The body joins an irrigation valve actuator to its host valve and guides the plunger. Heights are from the face that seats on the host, positive toward the cover.

- Host: 1 1/2-12 UNF-2B thread, 12 mm deep; card gasket 38.5 x 45 mm, 1 mm thick; 22 mm spanner.
- Plunger: hexagon shaft, 12.83 mm over corners, sliding 9 mm. Its 32 mm washer lands at 31.
- Return spring: 18.5 mm outside, bearing at 0.
- Cover: joint at 40.5; spigot 57.9 mm across, reaching down 1.5; four M6 bolts on a 70 mm circle, 57 degrees either side of the solenoid line.
- Diaphragm: 57.5 mm across, 1.3 mm thick. Its rim bead, 49.9 to 54.3 mm across and 3 mm high overall, is clamped under the spigot.
- Pilot exhaust: arrives through the joint 34 mm off the axis, with a 3 x 1.5 mm O-ring, and must drain down beside the shaft even with the washer landed.
- 10.3 bar water; 20,000 a year.

The body has to seal, guide and drain in one piece, and most of it is hollow. I sand cast it in phosphor bronze on one core and machine only the fitting faces. The pattern parts through the axis, so one flank of each bolt lug runs along the pull, with 1.2 degrees of draft.

The thread is 37.95 mm outside. A 0.7 mm step above its relief centres the gasket. The 29 mm recess leaves 3.1 mm of wall at that relief. A cast hexagon of 21.2 mm takes the spanner.

The shaft runs in a 13 mm bore. The diaphragm's bead drops behind a lip into a groove 2.5 mm below the spigot, which squeezes it 17 %. The lip is rounded where the rubber rolls.

The exhaust goes down the side boss, then through a slanted 2 mm hole under the groove to the bowl's floor. A slot 3 mm wide and 1 mm deep carries it under the landed washer.

The model, in CadQuery:

```python
"""Body."""

import cadquery as cq
from math import atan2, copysign, cos, degrees, radians, sin, tan

MOUNT_D, MOUNT_PITCH, MOUNT_L = 37.95, 25.4 / 12, 10  # 1 1/2-12 UNF-2A, the host valve's bonnet thread
MOUNT_DEPTH, MOUNT_ROOT_W, FLANK, MOUNT_TURNS = 1.25, 0.4, 30, 4  # pitch diameter 36.59, in the middle of class 2A
MOUNT_RELIEF_D, MOUNT_RELIEF_L, MOUNT_CHAMFER = 35.2, 3.2, 1.5
FLANGE_D, FLANGE_T, FLANGE_CHAMFER, GASKET_STEP = 45, 2.5, 0.4, 0.7  # the step centres the gasket
RECESS_D, RECESS_FLOOR, SPRING_SEAT_D = 29, -1.5, 19.5
NECK_AF, NECK_FOOT, HEXAGON_TOP, NECK_TOP = 21.2, 5, 19, 22  # as cast, for a 22 mm or 7/8 inch spanner
BOWL_D, RIM_Z, JOINT_Z, CONE_D, CONE_Z = 62, 31, 40.5, 59.5, 30
BOLT_CIRCLE, LUG_ANGLE, LUG_R, LUG_BLEND = 70, 57, 6, 4
BOLT_D = 6
GUIDE_D = 13
CHAMBER_D, FLOOR_Z, FLOOR_R, LIP_R = 47, 31, 4, 1
REGISTER_D = 58
REGISTER_H = 1.5
GROOVE_W, GROOVE_DEPTH = 4, 2.5  # under the spigot; takes the diaphragm's bead
DRAIN_X, DRAIN_L, DRAIN_W, DRAIN_DEPTH = 16, 8, 3, 1  # leads the exhaust under the support washer
PILOT_X, PILOT_BOSS_D, PILOT_BOSS_Z, PILOT_BOSS_R = 34, 15.5, 25.5, 3.5
EXHAUST_D, EXHAUST_Z, EXHAUST_SLOPE, EXHAUST_GLAND_D = 2.5, 29.5, 12, 6.5  # opens at the bowl's floor, out of the diaphragm's reach
DRAFT = 1.2
EDGE_R = 1
STOCK = 1.5
GLAND = 1.2
PASSAGE_D = 2
SUPPORT_D = 32
WEB_GAP = 1.1
CLAMP_Z = JOINT_Z - REGISTER_H
GROOVE_BORE = REGISTER_D - 2 * GROOVE_W
BOLT_X, BOLT_Y = BOLT_CIRCLE / 2 * cos(radians(LUG_ANGLE)), BOLT_CIRCLE / 2 * sin(radians(LUG_ANGLE))
BOLTS = [(BOLT_X, BOLT_Y), (-BOLT_X, BOLT_Y), (-BOLT_X, -BOLT_Y), (BOLT_X, -BOLT_Y)]
EXHAUST_AXIS = cq.Plane(
    origin=(PILOT_X, 0, EXHAUST_Z),
    xDir=(0, 1, 0),
    normal=(-cos(radians(EXHAUST_SLOPE)), 0, sin(radians(EXHAUST_SLOPE))),
)


def section(*corners):
    """A half section in the YZ plane, from corners (r, z) or (r, z, fillet radius)."""
    points = [corner[:2] for corner in corners]
    sketch = cq.Sketch().polygon(points + points[:1])
    for r, z, radius in (corner for corner in corners if len(corner) == 3):
        sketch = sketch.reset().vertices(cq.selectors.NearestToPointSelector((r, z, 0))).fillet(radius)
    return cq.Workplane("YZ").placeSketch(sketch.reset())


def lug_outline():
    """The joint's outline: the bowl and four lugs, each with one flank along the pattern's pull."""
    webs = []
    for x, y in BOLTS:
        for heading in (degrees(atan2(y, x)), copysign(90 + copysign(DRAFT, x), y)):
            webs.append(cq.Location((x, y, 0), (0, 0, 1), heading) * cq.Location((-1.5 * LUG_R, 0, 0)))
    outline = (
        cq.Sketch()
        .push(BOLTS).circle(LUG_R)
        .push(webs).rect(3 * LUG_R, 2 * LUG_R)
        .push([cq.Location((0, 0, 0), (0, 0, 1), LUG_ANGLE)]).circle(BOWL_D / 2)
        .reset()
        .clean()
        # The corners between the lugs and the bowl
        .vertices(cq.selectors.BoxSelector((-BOWL_D / 2, -BOLT_Y, -1), (BOWL_D / 2, BOLT_Y, 1)))
        .fillet(LUG_BLEND)
        .reset()
    )
    return cq.Workplane("XY").placeSketch(outline)


def boss_outline(length):
    """The boss that carries the exhaust across the joint, with its web toward the axis."""
    return cq.Workplane("XY").center(PILOT_X - length / 2, 0).slot2D(length + PILOT_BOSS_D, PILOT_BOSS_D)


def drafted_pad(outline, face_z, joint_z, edge_r=EDGE_R):
    """A cast pad from the joint's stock to a face with round edges; both lean in from the parting."""
    lean = copysign(BOWL_D * tan(radians(DRAFT)), face_z - joint_z)
    return (
        cq.Workplane("YZ", origin=(-BOWL_D, 0, 0))
        .polyline([(0, face_z), (BOWL_D, face_z - lean), (BOWL_D, joint_z + lean),
                   (0, joint_z), (-BOWL_D, joint_z + lean), (-BOWL_D, face_z - lean)])
        .close()
        .extrude(2 * BOWL_D)
        .intersect(outline.extrude(2 * JOINT_Z))
        .edges()
        .filter(lambda e: abs(e.Center().z - face_z) < 1 and abs(e.Center().y) > 0.01)
        .fillet(edge_r)
    )


def body_casting():
    """The body's outside as cast, with its machining stock."""
    end, mount, flange, neck = -MOUNT_L - STOCK, MOUNT_D / 2 + STOCK, FLANGE_D / 2, NECK_AF / 2 - 0.5
    return (
        section((0, end - 1), (mount, end), (mount, -STOCK - 0.2), (flange, -STOCK), (flange, FLANGE_T, EDGE_R), (neck, NECK_FOOT, 3),
                (neck, NECK_TOP, 6), (CONE_D / 2, CONE_Z, EDGE_R), (CONE_D / 2, RIM_Z + 2), (0, RIM_Z + 2))
        .revolve(360, (0, 0, 0), (0, 1, 0))
        .union(hexagon(NECK_AF, HEXAGON_TOP))
        .union(drafted_pad(lug_outline(), RIM_Z, JOINT_Z + STOCK + 0.7))
        .union(drafted_pad(boss_outline(PILOT_X / 2), PILOT_BOSS_Z, JOINT_Z + STOCK + 0.3, PILOT_BOSS_R))
    )


def body_core(prints):
    """The sand core that forms the recess, the shaft's bore and the bowl."""
    top, end, bore, bowl = JOINT_Z + prints, -MOUNT_L - prints, GUIDE_D / 2 - STOCK, CHAMBER_D / 2 - STOCK
    return section(
        (0, end - 1), (RECESS_D / 2, end), (RECESS_D / 2, RECESS_FLOOR - 0.5, 2), (bore, RECESS_FLOOR), (bore, FLOOR_Z - 8, 3),
        (SUPPORT_D / 2 - 3, FLOOR_Z - 3.5, 1), (SUPPORT_D / 2 - 2, FLOOR_Z + STOCK, 1), (bowl, FLOOR_Z + STOCK + 0.5, 3), (bowl, top), (0, top + 1),
    ).revolve(360, (0, 0, 0), (0, 1, 0))


def mount_groove():
    """One turn of the mounting thread's groove."""
    root, out = MOUNT_D / 2 - MOUNT_DEPTH, MOUNT_D / 2 + 0.1
    narrow = MOUNT_ROOT_W / 2
    wide = narrow + (out - root) * tan(radians(FLANK))
    path = cq.Wire.makeHelix(MOUNT_PITCH, MOUNT_PITCH, root)
    return (
        cq.Workplane("XZ")
        .polyline([(root, -narrow), (out, -wide), (out, wide), (root, narrow)])
        .close()
        .sweep(path, isFrenet=True)
    )


def hexagon(af, height):
    """The neck's hexagon for the spanner, chamfered at both faces."""
    chamfers = section(
        (0, 0), (af / 2 - 0.1, 0), (0.6 * af, 0.06 * af), (0.6 * af, height - 0.06 * af), (af / 2 - 0.1, height), (0, height),
    ).revolve(360, (0, 0, 0), (0, 1, 0))
    return cq.Workplane("XY").polygon(6, af / cos(radians(30))).extrude(height).intersect(chamfers)


end, mount, relief, lip = -MOUNT_L, MOUNT_D / 2, MOUNT_RELIEF_D / 2, CLAMP_Z - WEB_GAP
flange, c = FLANGE_D / 2, FLANGE_CHAMFER
body = (
    body_casting()
    .cut(body_core(5))
    .cut(cq.Workplane("XY", origin=(0, 0, JOINT_Z)).box(2 * BOWL_D, 2 * BOWL_D, BOWL_D, centered=(True, True, False)))
)

# Mounting thread, its relief, the gasket's step and the flange's seat face
body = body.cut(
    section((0, end - 5), (0, end), (mount - MOUNT_CHAMFER, end), (mount, end + MOUNT_CHAMFER), (mount, -MOUNT_RELIEF_L), (relief, -MOUNT_RELIEF_L),
            (relief, -GASKET_STEP), (mount, -GASKET_STEP), (mount, 0), (flange - c, 0), (flange + c, 2 * c), (flange + c, end - 5))
    .revolve(360, (0, 0, 0), (0, 1, 0))
)
groove = mount_groove()
for turn in range(MOUNT_TURNS):
    body = body.cut(groove.translate((0, 0, end + (turn - 0.25) * MOUNT_PITCH)))

# Spring seat, shaft guide, bowl, the lip that grips the diaphragm, and the cover's register
body = body.cut(
    section((0, end), (SPRING_SEAT_D / 2, end), (SPRING_SEAT_D / 2, 0), (GUIDE_D / 2, 0), (GUIDE_D / 2, FLOOR_Z), (CHAMBER_D / 2, FLOOR_Z, FLOOR_R),
            (CHAMBER_D / 2, lip, LIP_R), (GROOVE_BORE / 2, lip), (GROOVE_BORE / 2, CLAMP_Z - GROOVE_DEPTH), (REGISTER_D / 2, CLAMP_Z - GROOVE_DEPTH),
            (REGISTER_D / 2, JOINT_Z), (0, JOINT_Z))
    .revolve(360, (0, 0, 0), (0, 1, 0))
)
body = body.cut(
    cq.Workplane("XY", origin=(DRAIN_X, 0, FLOOR_Z - DRAIN_DEPTH))
    .slot2D(DRAIN_L + DRAIN_W, DRAIN_W)
    .extrude(2 * DRAIN_DEPTH)
)
body = body.copyWorkplane(cq.Workplane("XY", origin=(0, 0, JOINT_Z))).pushPoints(BOLTS).hole(BOLT_D)

# Exhaust: down the boss, then under the groove into the bowl
body = (
    body.copyWorkplane(cq.Workplane("XY", origin=(0, 0, JOINT_Z)))
    .pushPoints([(PILOT_X, 0)])
    .cboreHole(EXHAUST_D, EXHAUST_GLAND_D, GLAND, JOINT_Z - EXHAUST_Z + 1)
    .cut(cq.Workplane(EXHAUST_AXIS).circle(PASSAGE_D / 2).extrude(PILOT_X / 2))
)

result = body
```
